- A drone's camera head tilts between two hollow cheeks. The right one is split at axis height; this part is its upper half.
- Measure from the tilt axis at the aircraft's centre plane.
- Journal: 5.0 mm diameter, 11.85 to 13.2 mm out, turning through 90°. Two 1 mm leads come out of it and run down inside the cheek.
- Lower half: from 11.9 to 18.4 mm out, 8.8 mm ahead to 13.5 mm behind, walls 1.0 mm. It offers a boss for a 1.4 × 4 mm tapping screw, 14.6 mm out and 6.5 mm ahead.
- The body passes 16 mm above the axis and stands 14.4 mm behind it.
- The lower half belongs to a tray that snaps under the body from below, on rubber mounts that let it move 0.6 mm each way.
- It holds down a 7 g head in flight and in bumps.
- The head must come out for repair.
- Yearly need: 50,000.

This half must close the bearing, hide the leads and come off with one screw. It is an ABS shell with 1.1 mm walls, injection moulded and open downward so that it leaves the mould without slides. Around the screw the front is solid, 2.3 mm thick between the well and the outer face, and the cross wall that carries the rear tongue is about 1.3 mm thick, more than the walls that it joins. The outside may sink a little at both.

The inner wall carries half of a 5.2 mm bore, which leaves the 5.0 mm journal free to turn. Behind it the shell is empty for the leads.

The screw enters from above through a 2.9 mm well and bears on a 1.0 mm web, so that 3 mm of the screw enters the lower boss. For a repair the tray must come off the body first: the body leaves less than 15 mm over the well, too little for a screwdriver. One screw alone would let the cover swivel. A tongue 9.4 mm behind the axis therefore drops 1.5 mm between the lower walls, with 0.05 mm each side and a tapered tip.

The roof is highest just over the axis, about 9 mm up, and slopes down to the rear, well clear of the body above. The rear wall, 13.2 mm behind the axis, stands only 1.2 mm from the body, which is twice the tray's travel. Its outer edges are rounded.

The part in CadQuery (millimetres):

```python
"""Right cheek cover, in the aircraft's coordinates: the tilt axis lies at y = -63.4, z = 16.3; the nose points to -y and the right side is -x."""

import math
import cadquery as cq

WALL = 1.1  # this cover
THIN = 1.0  # lower half
DRAFT = 1.0
DEEP_DRAFT = 0.6  # well and tongue
CLEAR_D = 1.6
WELL_D = 2.9
WELL_BOSS_D = 4.9
TILT_Y, TILT_Z = -63.4, 16.3
CHEEK_X, CHEEK_R, CHEEK_REAR_Y, CHEEK_REAR_Z = (11.9, 18.4), 8.8, -49.9, 22.1
CHEEK_SCREW = (14.6, -69.9)
CHEEK_PIN_Y = -54.0
PIVOT_D = 5.0


def tan(degrees):
    return math.tan(math.radians(degrees))


def outline(corners, inset):
    """Counterclockwise corners (x, y), moved inward by inset."""
    points = [cq.Vector(x, y, 0) for x, y in corners]
    moved = []
    for before, point, after in zip(points[-1:] + points[:-1], points, points[1:] + points[:1]):
        a, b = (point - before).normalized(), (after - point).normalized()
        shift = cq.Vector(-a.y - b.y, a.x + b.x, 0) * (inset / (1 + a.dot(b)))
        moved.append((point.x + shift.x, point.y + shift.y))
    return moved


def block(x0, x1, y0, y1, z0, z1, draft=0.0, inset=0.0):
    """A rectangle at z0, moved inward by inset, drawn to z1 and narrowing by draft."""
    width, depth = x1 - x0 - 2 * inset, y1 - y0 - 2 * inset
    narrowing = 2 * (z1 - z0) * tan(draft)
    return (
        cq.Workplane("XY", origin=((x0 + x1) / 2, (y0 + y1) / 2, z0))
        .rect(width, depth)
        .workplane(offset=z1 - z0)
        .rect(width - narrowing, depth - narrowing)
        .loft(ruled=True)
    )


def peg(x, y, z0, z1, d, draft):
    """An upright round of diameter d at z0, widening toward z1 by draft."""
    length = z1 - z0
    cone = cq.Solid.makeCone(d / 2, d / 2 + length * tan(draft), length, cq.Vector(x, y, z0), cq.Vector(0, 0, 1))
    return cq.Workplane(obj=cone)


def well(x, y, seat, mouth, through):
    """Well for a screw head that bears at seat, and its clearance hole."""
    wide = WELL_D / 2 + abs(mouth - seat) * tan(DEEP_DRAFT)
    return (
        cq.Workplane("XZ", origin=(x, y, 0))
        .polyline([(0, mouth), (wide, mouth), (WELL_D / 2, seat), (CLEAR_D / 2, seat), (CLEAR_D / 2, through), (0, through)])
        .close()
        .revolve(360, (0, 0), (0, 1))
    )


def cheek_profile(inset):
    """Side view (y, z) of this cover, moved inward by inset and drawn across x."""
    width = 25
    nose = TILT_Y - CHEEK_R
    peak = TILT_Z + CHEEK_R + 1.2
    corners = outline(
        [(CHEEK_REAR_Y, TILT_Z - 12), (CHEEK_REAR_Y - 0.3, CHEEK_REAR_Z), (nose, peak + 1.1), (nose - 0.05, TILT_Z - 12)],
        inset,
    )
    rear_edge = cq.selectors.NearestToPointSelector((width / 2, *corners[1]))
    nose_edge = cq.selectors.NearestToPointSelector((width / 2, *corners[2]))
    return (
        cq.Workplane("YZ")
        .polyline(corners)
        .close()
        .extrude(width)
        .edges(rear_edge)
        .fillet(2.2 - inset)
        .edges(nose_edge)
        .fillet(CHEEK_R - 0.7 - inset)
    )


def cheek_skin(inset):
    inner, outer = CHEEK_X
    return (
        block(inner, outer, TILT_Y - 15, 0, TILT_Z - 2, TILT_Z + 12, DRAFT, inset - 2 * tan(DRAFT))
        .intersect(cheek_profile(inset))
        .edges()
        .filter(lambda e: e.Center().x > outer - 0.7 - inset and e.Center().z > TILT_Z - 1.9)
        .fillet(1.3 - 0.6 * inset)
    )


def cheek_cover():
    inner, outer = CHEEK_X
    inside = (
        peg(*CHEEK_SCREW, TILT_Z, 28, WELL_BOSS_D, DRAFT)
        .union(block(inner, outer, CHEEK_SCREW[1] - 3, CHEEK_SCREW[1] + 1.0, TILT_Z, 28, -DRAFT))
        .intersect(cheek_skin(THIN / 2))
    )
    # tongue that locates it in the lower half
    tongue = (
        cq.Workplane("XZ", origin=(0, CHEEK_PIN_Y, 0))
        .polyline([
            (inner + THIN + 0.25, TILT_Z - 1.5),
            (outer - THIN - 0.25, TILT_Z - 1.5),
            (outer - THIN - 0.05, TILT_Z),
            (outer - THIN / 2, TILT_Z),
            (outer - THIN / 2 - 0.1, CHEEK_REAR_Z),
            (inner + THIN / 2 + 0.1, CHEEK_REAR_Z),
            (inner + THIN / 2, TILT_Z),
            (inner + THIN + 0.05, TILT_Z),
        ])
        .close()
        .extrude(2, both=True)
        .intersect(block(0, 30, CHEEK_PIN_Y - 0.6, CHEEK_PIN_Y + 0.6, TILT_Z - 1.6, 28, -DEEP_DRAFT))
    )
    # round bore for the journal on the right
    pivot_seat = (
        cq.Workplane("YZ", origin=(-inner - THIN - 0.7, TILT_Y, TILT_Z))
        .circle((PIVOT_D + 0.2) / 2)
        .extrude(THIN + 1.7)
    )
    return (
        cheek_skin(0)
        .cut(cheek_skin(WALL))
        .cut(block(0, 30, -90, 0, 0, TILT_Z))
        .union(inside)
        .union(tongue)
        .cut(well(*CHEEK_SCREW, TILT_Z + 1.0, 28, TILT_Z - 1))
        .mirror("YZ")
        .cut(pivot_seat)
    )


result = cheek_cover()
```
